Outdoors on a water cannon, two of these cases (1,600 a year) each enclose a worm and an 84.8 mm wheel. Heights run from the worm's plane, x along the worm from the swivel axis: a 78 x 10 mm bearing sits at -23 over a 64 mm collar with a 64 x 2 mm dust ring; a 108 mm pipe flange lands at 32 with an 86 mm spigot, six M6 from 30 degrees and a 6 mm dowel at 60, on a 96 mm circle; the worm, 48.9 mm off-axis, has bearings 28 x 8 at x 26 and 35 x 10 at -64, a 22 x 5 seal at 35, a 16 mm knob hub from 50, and a 70 mm square gearhead at -71.5, centred 15 higher, with M5 on 82 mm. It takes an M8 x 1 nipple, an M6 relief valve, two M3-fixed switches at x 47.5, and 6 mm stop pins on a 76 mm circle reaching -26 (one in the pan case, with 218 degrees of travel, and two in the tilt case, 77 degrees apart, with 141), under 2.9 kN thrust and 1.5 kN tooth force.

At 1,600 a year a permanent die pays, and the crossing hollows for wheel and worm need a sand core. So the case is gravity die cast A356, bored on the mill and powder coated.

A drafted barrel about 92 mm across surrounds an 86 mm gear room, which leaves at least 2.8 mm of wall. A shoulder under the 78 mm bearing takes the thrust. The worm's tunnel is 36 mm outside over a 29 mm bore, and swells to 42 mm round the larger bearing, so both places keep 3.5 mm. Its bores step down from the gearhead's end, so the bearings, seal and worm all enter from there.

A web joins the 16 mm thick top flange to the tunnel, and a rib backs the 10 mm gearhead pad. The stop pins run in an arc groove 6.4 mm wide and 3.3 mm deep in the underside, with 0.3 mm over their tips. Milled flats carry the switches and the relief valve, and a cast boss holds the nipple.

CAD program (FreeCAD, mm):

```python
"""Worm housing."""

import FreeCAD as App
import Part
from FreeCAD import Vector
from math import asin, copysign, cos, degrees, hypot, pi, radians, sin, tan

CH = 0.5  # lead-ins and broken edges
CAST_DRAFT = 1
SLOPE = tan(radians(CAST_DRAFT))
SHUT_OFF = 4  # the lean of faces on which the halves of a die or mould shut, and of the edges that they follow
SHUT_SLOPE = tan(radians(SHUT_OFF))
SEAT_PRESS = 0.02
CLEAR = {3: 3.4, 4: 4.5, 5: 5.5, 6: 6.6, 8: 9}
PITCH = {3: 0.5, 4: 0.7, 5: 0.8, 6: 1, 8: 1.25}
MODULE = 1.5
TEETH = 53
WORM_D = 18
LEAD_ANGLE = degrees(asin(MODULE / WORM_D))
LEAD = pi * MODULE / cos(radians(LEAD_ANGLE))
WHEEL_R = TEETH * LEAD / (2 * pi)
CENTRES = WHEEL_R + WORM_D / 2
PIN_D = 6
PIN_PRESS = 0.02
PIN_PCD, FLANGE_DOWEL_ANGLE, FLANGE_DOWEL_DEPTH = 76, 60, 8
STOP_ANGLE, STOP_W, STOP_DEPTH = 71, 6.4, 3.3  # the pins run in a groove under the housing, to this angle from the switches
COLLAR_D = 64
MAIN_BEARING, MAIN_Z = (60, 78, 10), -23  # 6812
WHEEL_Z = MAIN_Z + MAIN_BEARING[2]
HOUSING_Z0, HOUSING_Z1, BARREL_D = -29, 32, 92
FLANGE_D, FLANGE_Z, FLANGE_PCD, PARTING_Z = 108, 16, 96, 18
FLANGE_THREAD = 11.5
GEAR_ROOM_D = 86
VENT_X, VENT_Z, VENT_RIB, VENT_SEAT_D = -50, -4, 14, 18  # M6 relief valve for the grease
LIP_BORE, LIP_RELIEF_D = COLLAR_D + 0.3, 71
DUST_GROOVE = (67.4, -26.2, 2.8)  # diameter, middle and width for O-ring 64 x 2
TUNNEL_D, TUNNEL_END, HUB_D, NECK_D, NECK_END = 36, 43, 42, 22, 55.5
WEB_Y, WEB_HALF, WEB_BLEND = -27, 38, 5
RIB_W, RIB_R, PAD_EDGE_R, NIPPLE_EDGE_R = 6, 2.8, 2, 1.5
PAD_STOCK, NUT_SEAT, NUT_CUTTER = 1.2, 6, 10  # cast on the pad's back, and milled off under its nuts
PAD_X, PAD_T, FRAME, FRAME_R, FRAME_PCD, SHAFT_OFFSET = -71.5, 10, 70, 6, 82, 15
FAR_BEARING, FAR_X = (12, 28, 8), 26  # 6001
NEAR_BEARING, NEAR_X = (17, 35, 10), -64  # 6003
LIP_SEAL = (12, 22, 5)
LIP_SEAL_X = 35
TUNNEL_BORE, NECK_BORE, NECK_LEAD_IN = 29, 16.5, 0.8
NIPPLE_BOSS_D, NIPPLE_Y, NIPPLE_THREAD = 17, -75, (8, 1)  # M8 x 1
SWITCH_X, SWITCH_PAD_W, SWITCH_THREAD = 47.5, 42, 5.6
SWITCH_Y, SWITCH_Z, SWITCH_HOLES = 8.2, -14.4, (22.2, 10.3)
X, Y, Z = Vector(1, 0, 0), Vector(0, 1, 0), Vector(0, 0, 1)
XZ = App.Placement(Vector(0, 0, 0), App.Rotation(X, 90))
ACROSS = App.Rotation(Vector(1, 1, 1), 120)  # x to y, y to z and z to x
WORM_CENTRE = Vector(0, -CENTRES, 0)
WORM_AXIS = App.Placement(WORM_CENTRE, ACROSS)


def around(diameter, count, start=0):
    """Points evenly spaced on a circle."""
    return [(diameter / 2 * cos(radians(start + 360 * k / count)), diameter / 2 * sin(radians(start + 360 * k / count))) for k in range(count)]


FLANGE_HOLES = around(FLANGE_PCD, 6, 30)
FRAME_HOLES = around(FRAME_PCD, 4, 45)
(FLANGE_DOWEL,) = around(FLANGE_PCD, 1, FLANGE_DOWEL_ANGLE)
SWITCH_SCREWS = [(s * (SWITCH_Y + k * SWITCH_HOLES[1] / 2), SWITCH_Z + k * SWITCH_HOLES[0] / 2) for k in (1, -1) for s in (1, -1)]


def turns(points):
    """Each corner with its place, and the directions in which the outline comes and goes."""
    found = []
    for before, corner, after in zip([points[-1], *points], points, [*points[1:], points[0]]):
        here = Vector(corner[0], corner[1], 0)
        come = (here - Vector(before[0], before[1], 0)).normalize()
        go = (Vector(after[0], after[1], 0) - here).normalize()
        found.append((corner, here, come, go))
    return found


def outline(points, plane=XZ):
    """A face through corners (a, b) or (a, b, radius); on the default plane they are (radius, z) of a turned piece."""
    corners = []
    for corner, here, come, go in turns(points):
        path = [here]
        if len(corner) == 3:
            half = come.getAngle(go) / 2
            reach = corner[2] * tan(half)
            middle = here + (go - come).normalize() * (corner[2] / cos(half) - corner[2])
            path = [here - come * reach, middle, here + go * reach]
        corners.append([plane.multVec(p) for p in path])
    edges = []
    for before, corner in zip([corners[-1], *corners], corners):
        if (corner[0] - before[-1]).Length > 1e-6:
            edges.append(Part.LineSegment(before[-1], corner[0]).toShape())
        if len(corner) == 3:
            edges.append(Part.Arc(*corner).toShape())
    return Part.Face(Part.Wire(edges))


def level(z):
    return App.Placement(Vector(0, 0, z), App.Rotation())


def drafted(points, z0, z1, taper=CAST_DRAFT):
    """A block on a convex outline at z0, which draws in towards z1."""
    inset = abs(z1 - z0) * tan(radians(taper))
    end = []
    for corner, here, come, go in turns(points):
        moved = here + (go - come) * (inset / come.cross(go).Length)
        end.append((moved.x, moved.y, *[radius - inset for radius in corner[2:]]))
    return Part.makeLoft([outline(points, level(z0)).OuterWire, outline(end, level(z1)).OuterWire], True, True)


def drill(diameter, depth, start, way):
    return Part.makeCylinder(diameter / 2, depth, start, way)


def core_depth(size, depth):
    return depth + 1.6 * PITCH[size]


def tap(size, depth, start, way):
    """A blind thread, and the core hole under it."""
    return [drill(size, depth, start, way), drill(size - PITCH[size], core_depth(size, depth), start, way)]


def edges_between(part, test):
    """The edges of a part along which test(point) holds throughout."""
    return [e for e in part.Edges
            if all(test(e.valueAt(e.FirstParameter + t * (e.LastParameter - e.FirstParameter))) for t in (0, 0.3, 0.5, 0.7, 1))]


def rim_of(part, axis, station):
    """The outer edges of a part's flat faces at a station along an axis."""
    return [edge for face in part.Faces
            if isinstance(face.Surface, Part.Plane) and abs(face.normalAt(0, 0).dot(axis)) > 0.99999
            and abs(face.CenterOfMass.dot(axis) - station) < 0.01
            for edge in face.OuterWire.Edges]


def rim_at(z):
    """The radius of the housing's drafted flange."""
    return FLANGE_D / 2 + (PARTING_Z - z) * SLOPE


def off_worm(p):
    return hypot(p.y + CENTRES, p.z)


def off_swivel(p):
    return hypot(p.x, p.y)


def housing_body():
    """The worm housing before it is bored."""
    barrel, rim, tunnel, hub = BARREL_D / 2, FLANGE_D / 2, TUNNEL_D / 2, HUB_D / 2
    back, along = PAD_X + PAD_T + 0.7, WORM_AXIS * XZ
    worm_side = outline([(0, PAD_X), (hub, PAD_X), (hub, back + 13, 8), (tunnel, back + 19, 8), (tunnel, TUNNEL_END, 5), (NECK_D / 2, TUNNEL_END + 1, 2.5),
                         (NECK_D / 2, NECK_END), (0, NECK_END)], along).revolve(WORM_CENTRE, X, 360)
    worm_side.rotate(WORM_CENTRE, X, 30)  # the tunnel's seam lies inside the web

    # carries the flange down onto the tunnel
    web = Part.makeCone(rim_at(-rim), rim_at(rim), FLANGE_D, Vector(0, 0, -rim))
    web = web.fuse(Part.makeCylinder(tunnel, 3 * FLANGE_D, Vector(0, 0, -1.5 * FLANGE_D)).transformed(WORM_AXIS.toMatrix()))
    web = web.makeFillet(WEB_BLEND, edges_between(web, lambda p: abs(off_worm(p) - tunnel) < 0.01 and abs(off_swivel(p) - rim_at(p.z)) < 0.01))
    web = web.common(drafted([(WEB_HALF, WEB_Y, 3), (-WEB_HALF, WEB_Y, 3), (-WEB_HALF, WEB_Y - FLANGE_D, 3), (WEB_HALF, WEB_Y - FLANGE_D, 3)], 0, HOUSING_Z1 - 1))
    beyond = outline([(WEB_Y - SHUT_SLOPE, -1), (WEB_Y + (PARTING_Z + 1) * SHUT_SLOPE, PARTING_Z + 1), (FLANGE_D, PARTING_Z + 1), (FLANGE_D, -1)],
                     App.Placement(Vector(-FLANGE_D, 0, 0), ACROSS)).extrude(X * (2 * FLANGE_D))
    skirt = Part.makeCone(rim_at(0), rim, PARTING_Z).cut(beyond)
    web = web.fuse(skirt).removeSplitter()

    housing = outline([(0, HOUSING_Z0), (barrel - 0.8, HOUSING_Z0, 3), (barrel + 0.8, FLANGE_Z, 2), (rim_at(FLANGE_Z), FLANGE_Z, 1.9),
                       (rim_at(HOUSING_Z1), HOUSING_Z1), (0, HOUSING_Z1)]).revolve(Vector(0, 0, 0), Z, 360)
    housing = housing.fuse(worm_side).fuse(web).removeSplitter()
    boss_r, boss_l = NIPPLE_BOSS_D / 2 + 1, -NIPPLE_Y - CENTRES
    housing = housing.fuse(Part.makeCone(boss_r, boss_r - boss_l * tan(radians(2)), boss_l, WORM_CENTRE, -Y))
    housing = housing.makeFillet(2.5, edges_between(housing, lambda p: hypot(p.x, p.z) < boss_r and abs(off_worm(p) - tunnel) < 0.01 and p.y < -CENTRES))
    housing = housing.makeFillet(NIPPLE_EDGE_R, edges_between(housing, lambda p: abs(p.y - NIPPLE_Y) < 0.01))
    housing = housing.makeFillet(2, edges_between(housing, lambda p: abs(off_worm(p) - tunnel) < 0.01 and p.z < 0.01 and off_swivel(p) < barrel + 1))

    blend = outline([(0, back - 1), (hub + 5, back - 1), (hub + 5, back), (hub, back, 4.5), (hub, back + 4.5), (0, back + 4.5)], along).revolve(WORM_CENTRE, X, 360)
    blend = blend.common(Part.makeBox(2 * PAD_T, FRAME - 2, FRAME - 2, Vector(PAD_X, 1 - CENTRES - FRAME / 2, 1 + SHAFT_OFFSET - FRAME / 2)))
    housing = housing.fuse(blend)
    for z in (SHAFT_OFFSET - FRAME / 2, SHAFT_OFFSET + FRAME / 2):  # the gearhead's pad, drafted down and up from the worm's plane
        wide, narrow = FRAME / 2 + CH, FRAME / 2 + CH - abs(z) * SLOPE
        pad = outline([(wide, 0), (narrow, z, FRAME_R), (-narrow, z, FRAME_R), (-wide, 0)],
                      App.Placement(Vector(PAD_X, -CENTRES, 0), ACROSS)).extrude(X * (2 * PAD_T))
        pad_back = PAD_X + PAD_T + PAD_STOCK
        pad = pad.cut(outline([(pad_back + abs(z) * SLOPE, -z), (pad_back - 2 * abs(z) * SLOPE, 2 * z),
                               (pad_back + 2 * PAD_T, 2 * z), (pad_back + 2 * PAD_T, -z)]).extrude(Y * (-2 * FLANGE_D)))
        pad = pad.makeFillet(PAD_EDGE_R, [e for e in edges_between(pad, lambda p: p.x > PAD_X + PAD_T) if abs(e.CenterOfMass.z) > 1])
        housing = housing.fuse(pad)
    side = [(back - 1, -CENTRES), (back - 1, 3 - CENTRES - FRAME / 2), (back + 17, -CENTRES - tunnel), (back + 17, -CENTRES)]
    rib = drafted(side, 0, RIB_W / 2, 8).fuse(drafted(side, 0, -RIB_W / 2, 8)).removeSplitter()
    rib = rib.makeFillet(RIB_R, edges_between(rib, lambda p: abs(p.z) > RIB_W / 2 - 0.01 and p.y < -CENTRES - tunnel + 1))
    housing = housing.fuse(rib)
    x1, x0, half = SWITCH_X + 1.9, SWITCH_X + 1.9 - SWITCH_PAD_W / 3, SWITCH_PAD_W / 2
    housing = housing.fuse(drafted([(x0, -half), (x1, -half), (x1, half), (x0, half)], PARTING_Z, HOUSING_Z0))
    x0, x1, half = VENT_X - 1.5, VENT_X - 1.5 + VENT_RIB, VENT_RIB / 2
    housing = housing.fuse(drafted([(x0, -half, 2), (x1, -half, 2), (x1, half, 2), (x0, half, 2)], PARTING_Z, VENT_Z - VENT_RIB / 2 + 1))
    return housing.removeSplitter()


HOUSING_BORE = [(GEAR_ROOM_D / 2 + CH, HOUSING_Z1), (GEAR_ROOM_D / 2, HOUSING_Z1 - CH), (GEAR_ROOM_D / 2, WHEEL_Z), (MAIN_BEARING[1] / 2 + CH, WHEEL_Z),
                ((MAIN_BEARING[1] - SEAT_PRESS) / 2, WHEEL_Z - CH), ((MAIN_BEARING[1] - SEAT_PRESS) / 2, MAIN_Z), (LIP_RELIEF_D / 2, MAIN_Z), (LIP_RELIEF_D / 2, MAIN_Z - 0.5),
                (LIP_BORE / 2, MAIN_Z - 0.5), (LIP_BORE / 2, HOUSING_Z0 + CH), (LIP_BORE / 2 + CH, HOUSING_Z0)]
NEAR_R, FAR_R, SEAL_R = NEAR_BEARING[1] / 2, (FAR_BEARING[1] - SEAT_PRESS) / 2, LIP_SEAL[1] / 2
NEAR_END, FAR_END, SEAL_END = NEAR_X + NEAR_BEARING[2] + 0.1, FAR_X + FAR_BEARING[2], LIP_SEAL_X + LIP_SEAL[2]
TUNNEL_BORES = [(NEAR_R + CH, PAD_X), (NEAR_R, PAD_X + CH), (NEAR_R, NEAR_END), (TUNNEL_BORE / 2, NEAR_END), (TUNNEL_BORE / 2, FAR_X),
                (FAR_R + CH, FAR_X), (FAR_R, FAR_X + CH), (FAR_R, FAR_END), (SEAL_R + CH, FAR_END), (SEAL_R, FAR_END + CH), (SEAL_R, SEAL_END),
                (NECK_BORE / 2, SEAL_END), (NECK_BORE / 2, NECK_END - NECK_LEAD_IN), (NECK_BORE / 2 + NECK_LEAD_IN * tan(pi / 6), NECK_END)]  # radius and x
STOP_END = STOP_ANGLE + degrees((STOP_W - PIN_D) / PIN_PCD)  # the centre of the groove's round end


def stop_groove():
    """The groove for the pins, with round ends."""
    c, s = cos(radians(STOP_END)), sin(radians(STOP_END))
    start, end = Vector(c, s, 0), Vector(c, -s, 0)
    middle, inner, outer = PIN_PCD / 2, (PIN_PCD - STOP_W) / 2, (PIN_PCD + STOP_W) / 2
    arcs = [Part.Arc(start * outer, Vector(-outer, 0, 0), end * outer),
            Part.Arc(end * outer, end * middle + Vector(s, c, 0) * (STOP_W / 2), end * inner),
            Part.Arc(end * inner, Vector(-inner, 0, 0), start * inner),
            Part.Arc(start * inner, start * middle + Vector(s, -c, 0) * (STOP_W / 2), start * outer)]
    face = Part.Face(Part.Wire([arc.toShape() for arc in arcs]))
    face.translate(Vector(0, 0, HOUSING_Z0))
    return face.extrude(Z * STOP_DEPTH)


def nut_slot(x, y, z, height):
    """The path of the cutter that mills a nut's seat."""
    r = NUT_CUTTER / 2
    left, right, near, far = x - r, x + r, y - NUT_SEAT, y + NUT_SEAT
    curves = [Part.LineSegment(Vector(left, near, z), Vector(left, far, z)),
              Part.Arc(Vector(left, far, z), Vector(x, far + r, z), Vector(right, far, z)),
              Part.LineSegment(Vector(right, far, z), Vector(right, near, z)),
              Part.Arc(Vector(right, near, z), Vector(x, near - r, z), Vector(left, near, z))]
    return Part.Face(Part.Wire([curve.toShape() for curve in curves])).extrude(Z * height)


cuts = [outline([(0, HOUSING_Z1), *HOUSING_BORE, (0, HOUSING_Z0)]).revolve(Vector(0, 0, 0), Z, 360)]
diameter, middle, width = DUST_GROOVE
cuts.append(Part.makeCylinder(diameter / 2, width, Vector(0, 0, middle - width / 2)))
cuts.append(outline([(0, PAD_X), *TUNNEL_BORES, (0, NECK_END)], WORM_AXIS * XZ).revolve(WORM_CENTRE, X, 360))
cuts.append(stop_groove())
cuts.append(Part.makeCylinder(VENT_SEAT_D / 2, 3, Vector(VENT_X, 0, VENT_Z), -X))
cuts.append(drill(6, -VENT_X - GEAR_ROOM_D / 2 + 1, Vector(VENT_X, 0, VENT_Z), X))
cuts.append(drill(PIN_D - PIN_PRESS, FLANGE_DOWEL_DEPTH + 1, Vector(*FLANGE_DOWEL, HOUSING_Z1), -Z))
for y, z in FRAME_HOLES:
    cuts.append(drill(CLEAR[5], PAD_T + 1, Vector(PAD_X, y - CENTRES, z + SHAFT_OFFSET), X))
    cuts.append(nut_slot(PAD_X + PAD_T + NUT_CUTTER / 2, y - CENTRES + copysign(NUT_SEAT / 2, y),
                         z + SHAFT_OFFSET - copysign(NUT_SEAT, z), copysign(3 * NUT_SEAT, z)))
cuts.append(Part.makeBox(5, SWITCH_PAD_W + 2, FLANGE_D / 2, Vector(SWITCH_X, -SWITCH_PAD_W / 2 - 1, FLANGE_Z - FLANGE_D / 2)))
for x, y in FLANGE_HOLES:
    cuts += tap(6, FLANGE_THREAD, Vector(x, y, HOUSING_Z1), -Z)
cuts.append(drill(NIPPLE_THREAD[0], -NIPPLE_Y - CENTRES, Vector(0, NIPPLE_Y, 0), Y))
for y, z in SWITCH_SCREWS[:2]:
    cuts.append(drill(3, 12, Vector(SWITCH_X, y, z), -X))
for y, z in SWITCH_SCREWS[2:]:
    cuts += tap(3, SWITCH_THREAD, Vector(SWITCH_X, y, z), -X)

housing = housing_body()
for tool in cuts:
    housing = housing.cut(tool)
housing = housing.removeSplitter()
housing = housing.makeChamfer(CH, rim_of(housing, Z, HOUSING_Z1))
housing = housing.makeChamfer(CH, rim_of(housing, X, PAD_X))
housing = housing.makeChamfer(CH, [e for e in rim_of(housing, X, SWITCH_X) if e.CenterOfMass.z < 0])

result = housing
Part.show(result)
```
